This part is the body of a portable hydraulic punch. It ties cylinder to die and stands on a bench. Datum: ram axis, z = 0 at the bench.

- Cylinder: M95 x 2 spigot, 25 long, with a 96 register. Its 117 flange seats at z = 258.
- Stop ring: 75.5 diameter, pressed in 4 deep, base at z = 226; the ram lands on it with 300 kN at full stroke.
- Spring: 60.5 diameter, above z = 162.5.
- Stripper: head 63 x 12 resting at z = 150.5, sleeve 54 below; pushed down with 17.7 kN.
- M8 key screw from one side at z = 156.5, head seat 40 from the axis.
- Die: 38 diameter, 18 high, base at z = 74; M6 set screw from the same side at z = 83. Slugs up to 21.5 across fall through.

Cylinder and die are forced apart with 135 kN on heavy work and 305 kN in a stall. Plate on the die must reach 70 behind the axis; an angle's leg hangs 30 in front. It is carried by hand. 2,000 a year.

The load and the open front call for a C in strong steel. I choose 42CrMo4, drop forged on its side so the grain follows the C, then hardened to 44 HRC. At 2,000 a year the dies pay.

The throat is 85 mm deep with a 36 mm radius, so plate on the die reaches 79 mm. Its inner edge carries the highest tension, an estimated 1,000 MPa in a stall against 1,270 MPa yield, still to be tested. The rim there is 80 mm across and 29 mm deep at the parting plane. Four pockets a side leave a 28 mm web and three ribs.

The jaw ends 24.5 mm and the foot 25 mm ahead of the axis, clear of an angle's leg. The die seat has an R2 corner and a 24 mm slug hole, with a 28 mm hole in the foot below. A 3 mm lip holds the stripper: 17.7 kN / (π × 63 × 3) = 30 MPa in shear. The stop ring bears on its seat between 63.5 and 73.9 mm diameter: 300 kN / 1,122 mm² = 267 MPa, well under yield.

Draft is 3.5° outside, 3° on top of the boss and 15° in the pockets. Sole, throat and seats are machined.

The model, in build123d:

```python
"""Frame."""

from functools import cache
from math import hypot, radians, sin
from build123d import *

BREAK, ROOT_R = 0.5, 0.5  # edge chamfer; inside corners of hardened pieces
DRAFT, POCKET_DRAFT, FORGE_STOCK, BLEND_R = 3.5, 15, 4, 3  # for the forging dies; the stock counts at the parting plane
FOOT_BACK, FOOT_FRONT, FOOT_HALF, FOOT_T, FOOT_HOLE = -148, 25, 41, 13.5, 28
POST_BACK, POST_FRONT, POST_HALF = -127, -37, 17
JAW_BOTTOM, JAW_TOP, JAW_BACK, JAW_FRONT, JAW_R = 37.5, 90.5, -22, 24.5, 35
NECK_Z, THROAT_DEPTH, THROAT_R = 147.5, 85, 36  # the depth counts from the ram's axis
THROAT = (THROAT_R - THROAT_DEPTH, NECK_Z - THROAT_R)
RIM_R, RIM_HALF, RIM_TAPER = 65, 40, -42
BACK, BACK_R, BACK_HALF = (-82, 115), 95, 25
POCKET, POCKET_R, WEB_HALF = (-74, 114), 84, 14
RIB_W, RIB_ANGLES = 21, (133, 180, 227)
NECK_D, NECK_STEP, BOSS_D = 84, 2.5, 117
STEP_Z, CONE_Z, BOSS_TOP = 167, 191, 258
LEDGE_Z, LIP_Z, SPRING_ROOM = 230, NECK_Z + 3, 63.5  # the stop ring's ledge, the stripper's lip, the bore between
SLUG_D, SEAT_R = 24, 2  # the slug's way and the corner of the die's seat
BORE = 76
SPIGOT_THREAD = (95, 2)
REGISTER_D = 96
REGISTER_L = 3
PIPE_THREAD = (16.66, 1.337)
PIPE_TAPER = 1 / 16
DIE_TOP = JAW_TOP + 1.5
DIE_D = 38
DIE_H = 18
DIE_Z = DIE_TOP - DIE_H
STRIPPER_D = 54
HEAD_D = 63
HEAD_T = 12
KEY_HEAD = 6
KEY_Z, KEY_SEAT, KEY_SEAT_D, KEY_HOLE = LIP_Z + HEAD_T / 2, 40, 14, 8.5
SET_D = 6
SPRING_Z = LIP_Z + HEAD_T
STOP_D, STOP_TIGHT, STOP_Z = BORE - 0.5, 0.08, LEDGE_Z - 4
STOP_SEAT_D = STOP_D - STOP_TIGHT
BOLT_D = 8
ON_FLOOR = (Align.CENTER, Align.CENTER, Align.MIN)


def turned(*outline):
    """Revolves an outline of (diameter, z) about Z; a third number rounds that corner."""
    with BuildPart() as part:
        with BuildSketch(Plane.XZ) as sketch:
            Polygon(*[(d / 2, z) for d, z, *_ in outline], align=None)
            for d, z, *radius in outline:
                if radius:
                    fillet(sketch.vertices().sort_by_distance((d / 2, z, 0))[0], radius[0])
        revolve(axis=Axis.Z)
    return part.part


def above(edges, z=0):
    return [edge for edge in edges if edge.center().Z > z + 0.01]


def frame_back():
    """The C and its jaw: a plate that carries three sloping ribs between four pockets."""
    with BuildPart() as ribs:
        with BuildSketch(Plane.XY.offset(BACK_HALF)), Locations(POCKET):
            Circle(POCKET_R - 12)
        with BuildSketch(Plane.XY.offset(RIM_HALF - 4)), Locations(THROAT):
            Circle(RIM_R - 15)
        loft()
        split(bisect_by=Plane.YZ.offset(THROAT[0] - 13), keep=Keep.BOTTOM)
    with BuildPart() as pockets:
        with BuildSketch():
            with Locations(POCKET):
                Circle(POCKET_R)
            with Locations(THROAT):
                Circle(THROAT_R + 8, mode=Mode.SUBTRACT)
                for angle in RIB_ANGLES:
                    Rectangle(2 * BACK_R, RIB_W, rotation=angle, align=(Align.MIN, Align.CENTER), mode=Mode.SUBTRACT)
            with Locations((JAW_BACK - 10, THROAT[1])):  # the jaw's root stays solid
                Rectangle(BACK_R, BACK_R, align=(Align.MIN, Align.MAX), mode=Mode.SUBTRACT)
            split(bisect_by=Plane.YZ.offset(JAW_BACK + 10), keep=Keep.BOTTOM)
        extrude(amount=RIM_HALF - WEB_HALF, taper=POCKET_DRAFT)
        fillet(above(pockets.edges()), BLEND_R + 1)
        mirror(about=Plane.XY.offset(RIM_HALF / 2), mode=Mode.REPLACE)
    with BuildPart() as back:
        with BuildSketch() as outline:
            with BuildLine():
                bow = CenterArc(BACK, BACK_R, 90, 200)
                haunch = IntersectingLine(bow @ 1, bow % 1, Edge.make_line((-BACK_R, JAW_BOTTOM), (0, JAW_BOTTOM)))
                crown = PolarLine(bow @ 0, 10, 0)
                blend = JernArc(crown @ 1, (1, 0), 22, 80)
                Polyline(blend @ 1, (JAW_BACK - 10, (blend @ 1).Y), (JAW_BACK - 10, JAW_TOP + 10), (JAW_R, JAW_TOP + 10), (JAW_R, JAW_BOTTOM), haunch @ 1)
            make_face()
            fillet(outline.vertices().sort_by_distance(haunch @ 1)[0], 30)
        extrude(amount=BACK_HALF, taper=DRAFT)
        with BuildSketch(Plane.XZ.offset(-THROAT[1])):  # the jaw's round nose
            Rectangle(2 * JAW_R, 2 * JAW_R, align=(Align.MIN, Align.CENTER))
            with Locations((JAW_FRONT - JAW_R, 0)):
                Circle(JAW_R, mode=Mode.SUBTRACT)
            split(bisect_by=Plane.YZ.offset(5))
        extrude(amount=THROAT[1], mode=Mode.SUBTRACT)
        fillet(back.edges().group_by(Axis.Z)[-1].sort_by(Axis.X)[-1], 5)
        fillet(back.edges().group_by(Axis.Z)[-1].sort_by(Axis.X)[0], 4)
        add(ribs.part)
        fillet(back.edges(Select.LAST).group_by(Axis.Z)[0].sort_by(Axis.X)[0], 12)
        add(pockets.part, mode=Mode.SUBTRACT)
        with BuildSketch(), Locations(THROAT):  # the rim's place
            Circle(RIM_R - 14)
            split(bisect_by=Plane.YZ.offset(JAW_BACK - 4), keep=Keep.BOTTOM)
        extrude(amount=RIM_HALF, mode=Mode.SUBTRACT)
        walls = back.faces().filter_by(lambda face: abs(face.normal_at().Z - sin(radians(POCKET_DRAFT))) < 0.005)
        lips = above(walls.edges(), BACK_HALF - 0.1)
        fillet([lip for lip in lips if hypot(lip.center().X - THROAT[0], lip.center().Y - THROAT[1]) > RIM_R - 12], BLEND_R)
    return back.part


def frame_rim():
    """The thick rim round the throat; its lower arm narrows into the jaw."""
    with BuildPart() as rim:
        with BuildSketch(), Locations(THROAT):
            Circle(RIM_R)
            Rectangle(RIM_R + 10, RIM_R, align=Align.MIN)
        extrude(amount=RIM_HALF, taper=POCKET_DRAFT)
        split(bisect_by=Plane.YZ.offset(-2), keep=Keep.BOTTOM)
        with BuildSketch(Plane.XZ.offset(-THROAT[1])):
            with BuildLine():
                side = FilletPolyline((-RIM_R, RIM_HALF), (RIM_TAPER, RIM_HALF), (0, BACK_HALF - 8), radius=30)
                Polyline(side @ 0, (0, RIM_HALF + 5), side @ 1)
            make_face()
        extrude(amount=RIM_R + 1, mode=Mode.SUBTRACT)
        fillet(rim.edges().group_by(Axis.Z)[-1].sort_by(Axis.X)[0], BLEND_R)
    return rim.part


def frame_boss():
    """Neck and boss, with stock on top; the neck steps back at its front."""
    top = BOSS_TOP + FORGE_STOCK
    with BuildPart() as step:
        add(turned((NECK_D + 0.5, NECK_Z - 6), (NECK_D + 0.5, STEP_Z, BLEND_R), (NECK_D + 10, STEP_Z + 5), (NECK_D + 10, NECK_Z - 6)))
        split(bisect_by=Plane.YZ)
    with BuildPart() as boss:
        add(turned((0, NECK_Z - 5), (NECK_D, NECK_Z - 5), (NECK_D, CONE_Z, 5), (BOSS_D, CONE_Z + (BOSS_D - NECK_D) / 2, 4), (BOSS_D, top + 1), (0, top + 1)))
        add(Pos(X=-NECK_STEP) * step.part, mode=Mode.SUBTRACT)
        split(bisect_by=Plane.XZ)
        split(bisect_by=Plane.XY.offset(top).rotated((DRAFT - 0.5, 0, 0)), keep=Keep.BOTTOM)
    return boss.part.rotate(Axis.X, -90)


def frame_post():
    """The post that the C stands on; both its ends sweep into the C's outline."""
    with BuildPart() as post:
        with BuildSketch():
            with BuildLine():
                front = ThreePointArc((POST_FRONT + 4, FOOT_T - 3), (POST_FRONT, FOOT_T + 4), (POST_FRONT + 2, FOOT_T + 11))
                toe = TangentArc(front @ 1, (JAW_BACK + 4, JAW_BOTTOM + 0.5), tangent=front % 1)
                rear = ThreePointArc((POST_BACK - 1, FOOT_T - 3), (POST_BACK, FOOT_T + 5), (POST_BACK - 2, FOOT_T + 13))
                heel = TangentArc(rear @ 1, (POST_BACK - 11, JAW_BOTTOM + 1.5), tangent=rear % 1)
                Polyline(toe @ 1, toe @ 1 + (0, 2.5), (BACK[0], JAW_BOTTOM - 8), heel @ 1 + (3, 0), heel @ 1)
                Line(front @ 0, rear @ 0)
            make_face()
        extrude(amount=POST_HALF, taper=DRAFT)
        fillet([post.edges().sort_by_distance(arc @ 0.5 + (0, 0, POST_HALF))[0] for arc in (front, rear)], BLEND_R + 1)
    return post.part


def frame_foot():
    """The foot, with stock underneath."""
    with BuildPart() as foot:
        with BuildSketch(), Locations((FOOT_BACK, FOOT_T)):
            Rectangle(FOOT_FRONT - FOOT_BACK, FOOT_T + FORGE_STOCK, align=(Align.MIN, Align.MAX))
        extrude(amount=FOOT_HALF, taper=DRAFT)
        fillet(foot.edges().group_by(Axis.Z)[-1].filter_by(Axis.Y), 5)
        fillet(above(foot.faces().sort_by(Axis.Y)[-1].edges()), BLEND_R)
    return foot.part


def frame_opening():
    """The neck's underside, the throat and the top of the jaw, as milled."""
    with BuildSketch() as opening:
        with BuildLine():
            bow = CenterArc(THROAT, THROAT_R, 90, 180)
            rise = TangentArc(bow @ 1, (JAW_BACK, JAW_TOP), tangent=(1, 0))
            Polyline(rise @ 1, (BOSS_D / 2, JAW_TOP), (BOSS_D / 2, NECK_Z), bow @ 0)
        make_face()
        fillet(opening.vertices().sort_by_distance(rise @ 1)[0], 6)
    return opening.sketch


@cache
def frame_forging():
    with BuildPart() as throat:  # its draft is the stock for milling
        extrude(frame_opening(), amount=NECK_D)
        draft(throat.faces().filter_by(Plane.XY, reverse=True), Plane.XY.offset(RIM_HALF + 12), -DRAFT)
    with BuildPart() as half:
        add(frame_back())
        add(frame_boss())
        fillet(above(half.edges(Select.NEW)), BLEND_R + 1)
        add(frame_rim())
        fillet([edge for edge in above(half.edges(Select.NEW), WEB_HALF - 1) if edge.center().X < RIM_TAPER + 2 or edge.center().Y > NECK_Z], BLEND_R)
        for piece in frame_post(), frame_foot():
            add(piece)
            fillet(above(half.edges(Select.NEW)), BLEND_R)
        add(throat.part, mode=Mode.SUBTRACT)
        fillet(above(half.edges(Select.NEW), 5), 4.5)
        mirror(about=Plane.XY)
    return half.part.rotate(Axis.X, 90)


THREAD_TOP, THREAD_END = BOSS_TOP - REGISTER_L - 1.5, LEDGE_Z + 6
FRAME_RELIEF = [(SPIGOT_THREAD[0], THREAD_END), (REGISTER_D + 1, THREAD_END - 1, 2), (REGISTER_D + 1, LEDGE_Z, 2.5)]
FRAME_MOUTH = [(REGISTER_D + 1, BOSS_TOP), (REGISTER_D, BOSS_TOP - BREAK), (REGISTER_D, THREAD_TOP + BREAK), (SPIGOT_THREAD[0], THREAD_TOP)]
FRAME_BORE = [(STOP_SEAT_D + 1, LEDGE_Z), (STOP_SEAT_D, LEDGE_Z - BREAK), (STOP_SEAT_D, STOP_Z, ROOT_R), (SPRING_ROOM, STOP_Z), (SPRING_ROOM, SPRING_Z + 1),
              (HEAD_D, SPRING_Z), (HEAD_D, LIP_Z, ROOT_R), (STRIPPER_D + 1.5, LIP_Z), (STRIPPER_D + 0.5, LIP_Z - BREAK), (STRIPPER_D + 0.5, NECK_Z - 1)]
DIE_SEAT = [(DIE_D + 1, JAW_TOP + 1), (DIE_D + 1, JAW_TOP), (DIE_D, JAW_TOP - BREAK), (DIE_D, DIE_Z, SEAT_R), (SLUG_D, DIE_Z)]
DIE_TAP = ((0, BACK_HALF, DIE_Z + DIE_H / 2), (0, -1, 0), SET_D, BACK_HALF - DIE_D / 2 + 3, BACK_HALF - DIE_D / 2 + 5)
CORE_DRILL = {SET_D: 5, BOLT_D: 6.8, PIPE_THREAD[0]: 15}


def tapped(at, along, d, length, depth):
    core, end = CORE_DRILL[d], d - length * PIPE_TAPER * (d == PIPE_THREAD[0])
    return Plane(at, z_dir=along) * turned((0, -1), (d, -1), (d, 0), (end, length), (core, length), (core, depth), (0, depth + 0.3 * core))


with BuildPart() as frame:
    add(frame_forging())
    split(bisect_by=Plane.XY)
    split(bisect_by=Plane.XY.offset(BOSS_TOP), keep=Keep.BOTTOM)
    with BuildSketch(Plane.XZ):
        add(frame_opening())
    extrude(amount=NECK_D, both=True, mode=Mode.SUBTRACT)
    add(turned((0, BOSS_TOP), *FRAME_MOUTH, *FRAME_RELIEF, *FRAME_BORE, (0, NECK_Z - 1)), mode=Mode.SUBTRACT)
    add(turned((0, JAW_TOP + 1), *DIE_SEAT, (SLUG_D, JAW_BOTTOM - 5), (0, JAW_BOTTOM - 5)), mode=Mode.SUBTRACT)
    Cylinder(FOOT_HOLE / 2, FOOT_T + 1, align=ON_FLOOR, mode=Mode.SUBTRACT)
    with Locations(Plane((0, KEY_SEAT, KEY_Z), z_dir=(0, 1, 0))):
        Cylinder(KEY_SEAT_D / 2, KEY_HEAD, align=ON_FLOOR, mode=Mode.SUBTRACT)
        Hole(KEY_HOLE / 2, KEY_SEAT)
    add(tapped(*DIE_TAP), mode=Mode.SUBTRACT)

result = frame.part
```
